Design the piece that joins a pull handle to the front edge of a tray drawer, 80 a year. The drawer is a plate 126 mm wide and 10 mm thick; measured from the middle of its lower edge, the front edge has M3 threads 9 mm deep at x = -32.5, 0 and 32.5, 7 mm up, and the handle is a 6.35 mm round bow whose two flat ends stand at x = -27.2 and 27.2, 2 mm up, each with an M3 thread 5 mm deep. Operators pull with up to 100 N, and nothing may catch their fingers or sleeves.

Handle and drawer need screws from opposite sides, so this is a block that takes both. I mill it from 6061-T6: 74 mm wide, 16 mm high and 8 mm thick, reaching 4 mm below the drawer plate and 2 mm above it.

The handle's screws enter from the back, with their heads sunk 4 mm so that the block lies flat on the drawer. The other three are countersunk flush in the front. The outer ones clear the handle's feet by 0.7 mm.

The pull acts 2 mm up and the screws sit 7 mm up, so the block tries to pivot on the plate's upper edge. The three screws then share 100 x 8/3 = 267 N, or 89 N each, which is little for M3. A 0.5 mm bevel runs round the front and back faces, and all four corners are rounded to 3 mm for the hand. The upper corners stand 2 mm above the drawer plate, and the edges of the back face stand clear of it, 2 mm above and 4 mm below; left square and sharp, they would catch a finger or a sleeve.

The part in CadQuery (millimetres):

```python
"""Drawer front."""

import math
import cadquery as cq

CLEARANCE = {2: 2.4, 2.5: 2.9, 3: 3.4, 4: 4.5, 5: 5.5, 6: 6.6}
COUNTERBORE = {3: (6.5, 3.2), 4: (8, 4.4), 5: (10, 5.4)}
COUNTERSINK = {3: 6.8, 5: 11.3, 6: 13.5}
REAR = (0, 1, 0)


def row(count, pitch, middle=0):
    return [middle + (i - (count - 1) / 2) * pitch for i in range(count)]


FRONT_W, FRONT_T, FRONT_RISE, FRONT_DROP, FRONT_R, FRONT_BEVEL = 74, 8, 12, 4, 3, 0.5
FRONT_SCREWS = [(x, 7) for x in row(3, 32.5)]
HANDLE_KNEE_R = 10
HANDLE_KNEE = 55
HANDLE_BOW_R = 40
HANDLE_Z = 2
HANDLE_SPAN = 2 * (HANDLE_KNEE_R + (HANDLE_BOW_R - HANDLE_KNEE_R) * math.cos(math.radians(HANDLE_KNEE)))
HANDLE_SCREWS, HANDLE_SINK = [(x, HANDLE_Z) for x in row(2, HANDLE_SPAN)], 4


def make_drawer_front():
    front = (
        cq.Workplane("XZ")
        .center(0, (FRONT_RISE - FRONT_DROP) / 2)
        .rect(FRONT_W, FRONT_RISE + FRONT_DROP)
        .extrude(FRONT_T)
        .edges("|Y")
        .fillet(FRONT_R)
        .faces("<Y or >Y")
        .edges()
        .chamfer(FRONT_BEVEL)  # the back face stands clear of the drawer plate above and below
    )
    front = (
        front.copyWorkplane(cq.Workplane("XZ", origin=(0, -FRONT_T, 0)))
        .pushPoints(FRONT_SCREWS)
        .cskHole(CLEARANCE[3], COUNTERSINK[3], 90)
    )
    return (
        front.copyWorkplane(cq.Workplane(cq.Plane(origin=(0, 0, 0), xDir=(-1, 0, 0), normal=REAR)))
        .pushPoints(HANDLE_SCREWS)
        .cboreHole(CLEARANCE[3], COUNTERBORE[3][0], HANDLE_SINK)
    )


result = make_drawer_front()
```
